- Mounts a machine's rotary main switch over an opening in its door, and joins the earth cores of two supply cables.
- Datum: switch axis.
- Opening behind: 43 mm to each side, 35 above, 54 below. Four M4 x 16 screws on 100 x 108 mm also pass 5.5 mm of other layers and a 5 mm nut.
- Switch: front plate 78 x 78 mm, body 58 x 58 mm behind, shaft 8 mm. Four M4 x 16 screws on 36 x 36 mm pass 4 mm of the front plate and enter threads 12 mm deep in the body.
- Two M6 earth studs with 14 mm flanges stand on the back, 10 mm to each side and 42 below. Earth current of a 2.5 mm² copper core must pass from one to the other.
- Room: a recess 252 x 190 mm, its middle 50 mm left and 2 up.
- Load: 50 N by hand at the knob's rim, radius 31: 1.6 N m.
- 1,200 a year.

Because earth current runs through the panel, it has to be metal that studs can be welded to. It is flat 3 mm S235, cut by laser, deburred and powder coated with the studs masked.

- **3 mm thick.** A strip only as wide as a stud's flange has 14 x 3 = 42 mm² of steel. At about an eighth of copper's conductivity, that equals 5 mm² of copper, twice the core.
- **Screw lengths.** The switch's screws reach 16 - 4 - 3 = 9 mm into its 12 mm threads. The outer ones have 16 - 3 - 5.5 = 7.5 mm left for a 5 mm nut.
- **122 x 128 mm.** It covers the opening with at least 10 mm to spare on every side, and leaves 10 mm or more outside the screw centres.
- **Holes.** 12 mm in the middle clears the 8 mm shaft; the eight screws get 4.5 mm.
- **Hand load.** The outer screws lie 74 mm from the axis, so 1.6 N m puts about 5 N on each.

The part in build123d (millimetres):

```python
"""Switch panel."""

from build123d import *

UP = (0, 0, 1)
CUT = Mode.SUBTRACT
CLEARANCE = {4: 4.5, 5: 5.5, 6: 6.6, 8: 9, 10: 11, 12: 13.5}  # ISO 273 holes
PANEL_W = 122
PANEL_H = 128
PANEL_T = 3
PANEL_HOLES = (100, 108)
SWITCH_HOLES = 36


def corners_of(w, h, centre=(0, 0)):
    return [(centre[0] + sx * w / 2, centre[1] + sy * h / 2) for sx, sy in ((-1, -1), (1, -1), (1, 1), (-1, 1))]


def centred(w, h, r=0, centre=(0, 0)):
    return [(*p, r) for p in corners_of(w, h, centre)]


def level(z):
    return Plane.XY.offset(z)


def sketch(plane, outline):
    """A face through corners (u, v), or (u, v, radius)."""
    with BuildSketch(plane) as face:
        Polygon(*[p[:2] for p in outline], align=None)
        for u, v, r in (p for p in outline if len(p) == 3 and p[2]):
            fillet(face.vertices().sort_by_distance((u, v, 0))[0], r)
    return face.sketch


def prism(plane, outline, amount, mode=Mode.ADD):
    extrude(sketch(plane, outline), amount, dir=plane.z_dir, mode=mode)


def rods(d, places, way, length, mode=Mode.ADD):
    with Locations(*[Plane(origin=p, z_dir=way) for p in places]):
        Cylinder(d / 2, length, align=(Align.CENTER, Align.CENTER, Align.MIN), mode=mode)


def drill(d, places, way, depth):
    rods(d, places, way, depth, CUT)


with BuildPart() as panel:
    prism(level(0), centred(PANEL_W, PANEL_H, 6), PANEL_T)
    drill(CLEARANCE[4], corners_of(*PANEL_HOLES) + corners_of(SWITCH_HOLES, SWITCH_HOLES), UP, PANEL_T)
    drill(12, [(0, 0)], UP, PANEL_T)

result = panel.part
```
